We need the housing behind a robot's screen face. Heights count from the head's underside, depths from its swivel axis.

In front stands a frame, 158 x 156 with R50 corners. Its rear face is at 45 forward, and a lip 153.4 wide reaches 3 further back. The frame has an M2 insert on each side at height 101, 40.5 forward, 77 out. Inside is a chassis: its back at 52 has M2.5 inserts at ±20, heights 20 and 116; its underside is at height 2, but for a stop lug, 5 wide and from 33 to 41 forward, that reaches down to 5.2 below the head. Coloured lights shine sideways at height 75, level with the axis, from 70 out. The electronics give off some 10 W.

A Ø28.4 post with leads in it comes up through the underside. It is already in place and wired when your part goes on, from behind. Below, a Ø104 flange turns 2.5 under the head. A pupil's hand presses on top with 50 N. 100 a year, white.

The shell is 98.7 deep with a closed back, and has slots in its back, sides and floor. Powder printing in PA12 makes it in one piece without draft, and paint covers the grain. The wall is 2 mm, which fits the chassis below and behind and the frame's lip in front.

Because the wired post is already there, the floor has a slot, 31 wide and open to the front. The shell slides on from behind and the post ends up in the slot's round end, with 1.3 to each side. The chassis' stop lug stands in the slot too, with 13 to each side, so the slot must stay open ahead of the post. With R50 corners the head's flat underside is only 58 wide, so a Ø105 collar is added that matches the flange below and flares into the corners.

Four countersunk M2.5 screws hold the back and one M2 each side of the front. Each side has arc slots 3.6 wide, Ø28 outside and pointed below, for the lights. Five slots of 32 x 2 in the back let out only a little of the heat, well under 1 W, as the highest lies just 20 above the lowest. The rest goes through the walls and the face: 10 W through some 0.1 m² at 4 W/m²K leaves the air inside about 25 K warmer than the room.

CAD program (CadQuery, mm):

```python
"""Head shell. z points forward and y up, from the middle of the head's front: 55 ahead of the swivel axis, 78 above the underside."""

import math

import cadquery as cq

SKIN = 2
FIT = 0.3  # play on each side of printed and laser-cut pieces
CLEAR = {2: 2.4, 2.5: 2.9, 3: 3.4}  # clearance holes
SINK = {2: 4.5, 2.5: 5.6, 3: 6.72}  # ISO 10642 heads
HEAD_W = 158
HEAD_H = 156
HEAD_R = 50
HEAD_FRONT = 55
HEAD_BACK = 54
BACK_EDGE_R = 10
HEAD_D = HEAD_FRONT + HEAD_BACK
FRAME_D, COLLAR_D, COLLAR_H, COLLAR_BLEND, COLLAR_FLARE, FLOOR_SLOT = 10, 105, 2.5, 6, 60, 31
HEAD_VENT, HEAD_VENTS, HEAD_VENT_PITCH = (32, 2), 5, 5
TEMPLE_Y = 23
TEMPLE_Z = -14.5
EAR_Y, EAR_R, EAR_SLOT, EAR_BRIDGE, EAR_BRIDGE_TURN, EAR_TIP = -3, 14, 3.6, 3.6, 32, 15.5
REAR_SCREWS = [(x, z) for x in (-20, 20) for z in (20, 116)]


def level(z):
    return cq.Workplane("XY", origin=(0, 0, z))


def head_block(width, z, depth):
    return (
        level(z)
        .rect(width, width + HEAD_H - HEAD_W)
        .extrude(depth)
        .edges("|Z")
        .fillet(HEAD_R - (HEAD_W - width) / 2)
    )


def ear_slots():
    """Two arcs and a pointed lower segment."""
    tip = [
        (0, -EAR_TIP),
        (EAR_R / 2, EAR_R / 3 - EAR_TIP),
        (-EAR_R / 2, EAR_R / 3 - EAR_TIP),
        (0, -EAR_TIP),
    ]
    bridges = [
        cq.Location((0, 0, 0), (0, 0, 1), turn) * cq.Location((EAR_R, 0, 0))
        for turn in (90, -EAR_BRIDGE_TURN, 180 + EAR_BRIDGE_TURN)
    ]
    return (
        cq.Sketch()
        .circle(EAR_R)
        .polygon(tip)
        .circle(EAR_R - EAR_SLOT, mode="s")
        .push(bridges)
        .rect(2 * EAR_R, EAR_BRIDGE, mode="s")
        .reset()
        .clean()
    )


EARS = [cq.Plane((s * (HEAD_W / 2 - SKIN), EAR_Y, -HEAD_FRONT), (0, 0, -s), (s, 0, 0)) for s in (-1, 1)]
TEMPLES = [cq.Plane((s * HEAD_W / 2, TEMPLE_Y, TEMPLE_Z), (0, 0, -s), (s, 0, 0)) for s in (-1, 1)]
REAR = cq.Plane((0, 0, -HEAD_D), (1, 0, 0), (0, 0, -1))
REAR_PLACES = [(x, HEAD_H / 2 - z) for x, z in REAR_SCREWS]


def head_collar(front):
    """The collar over the neck's flange, upright; it flares into the head's rounded corners."""

    def blend(turn):
        angle = math.radians(180 - turn)
        return (
            COLLAR_D / 2 + COLLAR_BLEND + COLLAR_BLEND * math.cos(angle),
            COLLAR_H + COLLAR_BLEND * math.sin(angle),
        )

    back = COLLAR_D / 2 + 0.1
    bounds = cq.Workplane("XY", origin=(0, -HEAD_H / 2, -HEAD_FRONT - back)).box(
        HEAD_W, HEAD_H, front + back, centered=(True, True, False)
    )
    return (
        cq.Workplane("XY", origin=(0, -HEAD_H / 2, -HEAD_FRONT))
        .moveTo(0, 0)
        .lineTo(COLLAR_D / 2, 0)
        .lineTo(COLLAR_D / 2, COLLAR_H)
        .threePointArc(blend(COLLAR_FLARE / 2), blend(COLLAR_FLARE))
        .lineTo(0, blend(COLLAR_FLARE)[1])
        .close()
        .revolve(360, (0, 0, 0), (0, 1, 0))
        .intersect(bounds)
    )


front, underside = -FRAME_D - FIT, cq.Plane((0, -HEAD_H / 2, -HEAD_FRONT), (1, 0, 0), (0, 1, 0))
room = (
    head_block(HEAD_W - 2 * SKIN, SKIN - HEAD_D, HEAD_D)
    .faces("<Z")
    .edges()
    .fillet(BACK_EDGE_R - SKIN)
)
shell = (
    head_block(HEAD_W, -HEAD_D, HEAD_D + front)
    .faces("<Z")
    .edges()
    .fillet(BACK_EDGE_R)
    .faces(">Z")
    .edges()
    .chamfer(0.3)
    .union(head_collar(HEAD_FRONT + front - 0.3))
    .cut(room)
)

# the shell slides on over the neck post
shell = shell.cut(
    cq.Workplane(underside)
    .center(0, -HEAD_FRONT / 2)
    .slot2D(HEAD_FRONT + FLOOR_SLOT, FLOOR_SLOT, 90)
    .extrude(SKIN)
)
for place in EARS:
    shell = shell.cut(cq.Workplane(place).placeSketch(ear_slots()).extrude(SKIN))
for place in TEMPLES:
    shell = (
        shell.copyWorkplane(cq.Workplane(place))
        .pushPoints([(0, 0)])
        .cskHole(CLEAR[2], SINK[2], 90, SKIN)
    )
shell = (
    shell.copyWorkplane(cq.Workplane(REAR))
    .pushPoints(REAR_PLACES)
    .cskHole(CLEAR[2.5], SINK[2.5], 90, SKIN)
)

# vents
shell = shell.cut(
    level(-HEAD_D)
    .rarray(1, HEAD_VENT_PITCH, 1, HEAD_VENTS)
    .slot2D(*HEAD_VENT)
    .extrude(SKIN)
)

result = shell
```
